- One lies on each side of a transformer's top yoke. It squeezes the yoke's strips and passes the lifting force to the core. Front and rear use the same piece.
- Datum: middle of its length (x, to the right as one faces the core from outside), face toward the core (y, outward), mid-height (z, up).
- M16 studs to the clamp on the other side, past the yoke's ends: x ±520, z ±25.
- M16 tie rods from below: x ±197.5 and ±592.5, y 30.
- Fittings bolted on top at y 30: M12 at x ±110, ±270, ±335 and ±470; M8 at x 65.
- Two lifting plates are welded on top at x ±575, y 24 to 34. Each pulls up with at most 7.4 kN.
- Room: tank walls at x ±658; a copper bar bends round this piece at z −70 and y 62, with an inner radius of 12 mm.
- In warm mineral oil.
- 400 a year.

Studs need an upright wall, while rods and fittings need ledges above and below. A stock channel has all three, so the clamp is one length of 120 × 53 mm section, sawn and drilled. Stock of this size has a 5.5 mm web and flanges that average 9 mm and taper on the inside by 1 in 10. On that slope a plain M16 washer would stand 3 mm off at one side and bend its rod, so the nuts of rods and fittings need square taper washers. At the holes the flange is 8.9 mm thick, and an M12 taper washer adds about 3.5 mm. The designers of rods and fittings are therefore asked for these washers, and for M12 bolts of 80 mm at x ±110 and ±335, 110 mm at ±270 and 90 mm at ±470, each 10 mm longer than a flat 7 mm flange would take. The tie rods and the M8 bolt are long enough. The studs' nuts sit on the flat web. Its back lies toward the yoke and its flanges point outward, 9 mm clear of the copper bar's upright leg and 8.4 mm clear of its bend. At 1300 mm it ends 8 mm from each tank wall.

Suppose the whole 14.8 kN hung midway between the lifting plates. The moment would be 14.8 × 1.15 / 4 = 4.3 kN m. With both flanges weakened by an 18 mm hole, the section modulus is about 41,000 mm³, which gives 104 MPa against a yield of 235 MPa.

M16 holes are 18 mm, M12 holes 14 mm and the M8 hole 9 mm. Separate ribs have to support the flange under the lifting plates. Their designer is asked to cut them to the slope: 41.5 mm wide, 97 mm high at the web and 105.3 mm at the outer edge. Every clamp gets the full set, so one drilling serves front and rear.

The part in OpenSCAD (millimetres):

```openscad
// Upper clamp. It lies along y here, with its flanges toward +x: the brief's x is this y, and the brief's y is this x.

$fn = 96;

// Stock channel: its flanges have their mean thickness midway between web and tip
WEB_T = 5.5;
FLANGE_T = 9;
FLANGE_SLOPE = 0.1;
ROOT_R = 9;
LIMB_PITCH = 395;
CORE_Y = 157;  // half depth of the outermost packet
CLAMP_L = 1300;
CLAMP_PAD_T = 3;
CLAMP_Y = CORE_Y + CLAMP_PAD_T;
CLAMP_H = 120;
CLAMP_W = 53;
YOKE_STUD_X = 520;
YOKE_STUD_PITCH = 50;
TIE_Y = 190;
BRIDGE_X = 470;
CORE_STRAP_X = 65;
STAR_CLEAT_XS = [-335, -110, 110, 335];
TAP_CLEAT_BOLT_XS = [-270, 270];
M8_HOLE = 9;
M12_HOLE = 14;
M16_HOLE = 18;
TIE_XS = [for (k = [-3, -1, 1, 3]) k * LIMB_PITCH / 2];
eps = 0.1;

// A rolled channel with its back on the first axis and its flanges along the second; their tips are drawn sharp.
module channel_section(back, flange) {
    far = flange + 2 * ROOT_R;  // so far out that only the roots are rounded
    half = [for (v = [WEB_T, far]) back / 2 - FLANGE_T + FLANGE_SLOPE * (v - (WEB_T + flange) / 2)];
    difference() {
        translate([-back / 2, 0]) square([back, flange]);
        offset(r = ROOT_R)
            offset(delta = -ROOT_R)
                polygon([[-half[0], WEB_T], [half[0], WEB_T], [half[1], far], [-half[1], far]]);
    }
}

module yoke_stud_holes() {
    for (y = [-YOKE_STUD_X, YOKE_STUD_X], z = [-YOKE_STUD_PITCH / 2, YOKE_STUD_PITCH / 2])
        translate([-eps, y, z])
            rotate([0, 90, 0])
                cylinder(d = M16_HOLE, h = WEB_T + 2 * eps);
}

// A row of holes through the upper (side = 1) or lower (side = -1) flange.
module flange_holes(side, places, hole_d) {
    for (y = places)
        translate([TIE_Y - CLAMP_Y, y, side * CLAMP_H / 2])
            cylinder(d = hole_d, h = 3 * FLANGE_T, center = true);  // half of it passes the flange's thick side
}

difference() {
    rotate([0, -90, -90])
        linear_extrude(height = CLAMP_L, center = true)
            channel_section(CLAMP_H, CLAMP_W);
    yoke_stud_holes();
    // for tie rods below; for bridges, cleats and earth strap above
    flange_holes(-1, TIE_XS, M16_HOLE);
    flange_holes(1, concat([-BRIDGE_X], TAP_CLEAT_BOLT_XS, STAR_CLEAT_XS, [BRIDGE_X]), M12_HOLE);
    flange_holes(1, [CORE_STRAP_X], M8_HOLE);
}
```
